Design the roller that carries a 3.2 t crawler on its track chain. Datum is the roller's mid-plane.

The chain has two flat rails, from 25 to 49 out on each side. Its pin ends reach 53 out and come within 13 of the level on which the rails run. The roller must keep the chain from wandering off sideways without touching those pins.

Inside, two bronze bushes of 42 outside diameter are pressed in. Their flanges, 52 × 4, bear on faces 52 out from the mid-plane. Outside them sit cassette seals, 60 in diameter and 12 wide, which end flush with the roller at 70.

Over a stone, one roller may carry half the vehicle, 15.7 kN. It runs in sharp sand under water. Quantity: 72 a year.

Round, solid and made by the dozen, the roller is turned from C45 bar. That steel takes induction hardening, which tread and flanges need in sharp sand.

The tread is 100 in diameter. With 15.7 kN on two 24 wide rails, the line load is 327 N/mm and the contact pressure about 485 MPa, which a hardened tread bears easily.

Flanges of 120 begin 55 out, which gives the rails 6 of play each side. They stand 10 above the tread and so pass 3 clear of the pin ends. A 2 mm radius at their root avoids a sharp notch.

The bore is 42 right through, so both bush seats can be ground in line. At each end it steps to 54 for the bush's flange and to 60 for the seal, with a lead-in at the mouth. The flange's outer face lies 2 inside the seal.

The part in FreeCAD (millimetres):

```python
"""Track roller."""

import FreeCAD as App
import Part
from FreeCAD import Vector

tread_d, tread_root_r, roller_flange_d, roller_flange_w, roller_half = 100, 2, 120, 15, 70
bush_d = 42
bush_flange_d = 52
seal_d = 60
seal_w = 12
bush_depth = 18


def about_z(points):
    """The half section of a round piece, from (radius, z) corners."""
    return Part.Face(Part.makePolygon([Vector(r, 0, z) for r, z in [*points, points[0]]]))


def both_ends(half):
    """A profile and its mirror image about z = 0."""
    return [(r, -z) for r, z in half[::-1]] + half


def wheel_bore(half):
    """Bush seats, thrust faces and seal seats of a roller or an idler, from the middle outward."""
    thrust, seal = half - bush_depth, half - seal_w
    return [(bush_d / 2, thrust - 0.5), (bush_d / 2 + 0.5, thrust), (bush_flange_d / 2 + 1, thrust), (bush_flange_d / 2 + 1, seal),
            (seal_d / 2, seal), (seal_d / 2, half - 1), (seal_d / 2 + 1, half)]


r, flange_r, inner = tread_d / 2, roller_flange_d / 2, roller_half - roller_flange_w
outside = both_ends([(r, inner), (flange_r, inner), (flange_r, roller_half - 2), (flange_r - 2, roller_half)])
section = about_z(outside + both_ends(wheel_bore(roller_half))[::-1])
roller = section.revolve(Vector(0, 0, 0), Vector(0, 0, 1), 360)
roots = [e for e in roller.Edges if isinstance(e.Curve, Part.Circle) and abs(e.Curve.Radius - r) < 0.01]
roller = roller.makeFillet(tread_root_r, roots)

result = roller
Part.show(result)
```
